Four hangers carry a 45 kg heater pan inside a welded frame; its weight sits to one side, and on an uneven frame two of them may take it all, with up to 280 N on one. The pan's wall is upright and stiffened from behind, with two M6 threads 26 mm apart, 21 mm below the pan's top. An upright M8 stud stands 40 mm out from the wall, in the middle between those threads, and may be 2 mm out of place either way. The hanger rests on a 4 mm high levelling nut on that stud and is held down by a nut above. The frame rail's top lies 15 mm below the pan's top, and the nut needs at least 5 mm to go down. Between wall and rail is a 25 mm gap. It is warm there. 1600 a year.

The load goes from a stud to a wall 40 mm away, which an angle does with one bend. One leg lies flat over the rail, 53 mm long, and the other hangs 32 mm down in the gap.

Bending is 280 N x 0.04 m = 11.2 N m, from the corner down to the screws. There the slots leave 29 mm of the 50 mm width; at 4 mm thick that has a modulus of 77 mm³ and sees about 145 MPa, some 60% of what S235 bears. Thicker steel would eat into the levelling travel: with the hanger's top 1 mm below the pan's, 4 mm of steel and the 4 mm nut leave 6 mm above the rail.

It is laser-cut and folded. All its holes are slots with 4 mm between centres: the stud's runs away from the wall, the two for the M6 screws run along it. Together they take up 2 mm each way, so a frame pulled by welding still fits. The outer corners have a 5 mm radius. It has no threads, so powder coats it all over.

CAD program (build123d, mm):

```python
"""Hanger. Its top is at z = 0, the pan's wall at y = 0. The slots take up the welded frame's errors."""

from itertools import pairwise
from build123d import *

CLEAR = {3: 3.4, 4: 4.5, 4.2: 4.6, 5: 5.5, 6: 6.6, 8: 9, 10: 11}
FRAME_W = 880
TUBE_W = 30
RAIL_Y = (FRAME_W - TUBE_W) / 2
PAN_W = 770
HANGER_W = 50
HANGER_T = 4
HANGER_Z = 109
HANGER_REACH = 53
HANGER_DROP = 32
HANGER_SLOT = 4
HANGER_SCREWS = [(s * 13, 89) for s in (-1, 1)]  # place along the wall, and height on the same scale as HANGER_Z: 20 below the hanger's top
CUT = Mode.SUBTRACT


def folded(points, t, r):
    """Section of a folded strip. The points run along one face, the metal lies to their left, r is the inside radius."""
    face = [Vector(*p) for p in points]
    ways = [(b - a).normalized() for a, b in pairwise(face)]
    left = [Vector(-w.Y, w.X) for w in ways]
    back = [face[0] + left[0] * t, *(p + (a + b) * (t / (1 + a.dot(b))) for p, (a, b) in zip(face[1:], pairwise(left))), face[-1] + left[-1] * t]
    with BuildSketch() as section:
        with BuildLine():
            Polyline(*face, *back[::-1], close=True)
        make_face()
        for p, q, (a, b) in zip(face[1:], back[1:], pairwise(ways)):
            inner, outer = (q, p) if a.cross(b).Z > 0 else (p, q)
            fillet(section.vertices().sort_by_distance(inner)[0], r)
            fillet(section.vertices().sort_by_distance(outer)[0], r + t)
    return section.sketch


with BuildPart() as part:
    extrude(Plane.YZ * folded([(HANGER_REACH, 0), (0, 0), (0, -HANGER_DROP)], HANGER_T, HANGER_T), HANGER_W / 2, both=True)
    fillet(part.edges().filter_by(Axis.Z).group_by(Axis.Y)[-1], 5)
    with BuildSketch():
        with Locations((0, RAIL_Y - PAN_W / 2)):
            SlotCenterToCenter(HANGER_SLOT, CLEAR[8], rotation=90)
    extrude(amount=-HANGER_T, mode=CUT)
    with BuildSketch(Plane.XZ):
        with Locations(*((x, z - HANGER_Z) for x, z in HANGER_SCREWS)):
            SlotCenterToCenter(HANGER_SLOT, CLEAR[6])
    extrude(amount=-HANGER_T, mode=CUT)

result = part.part
```
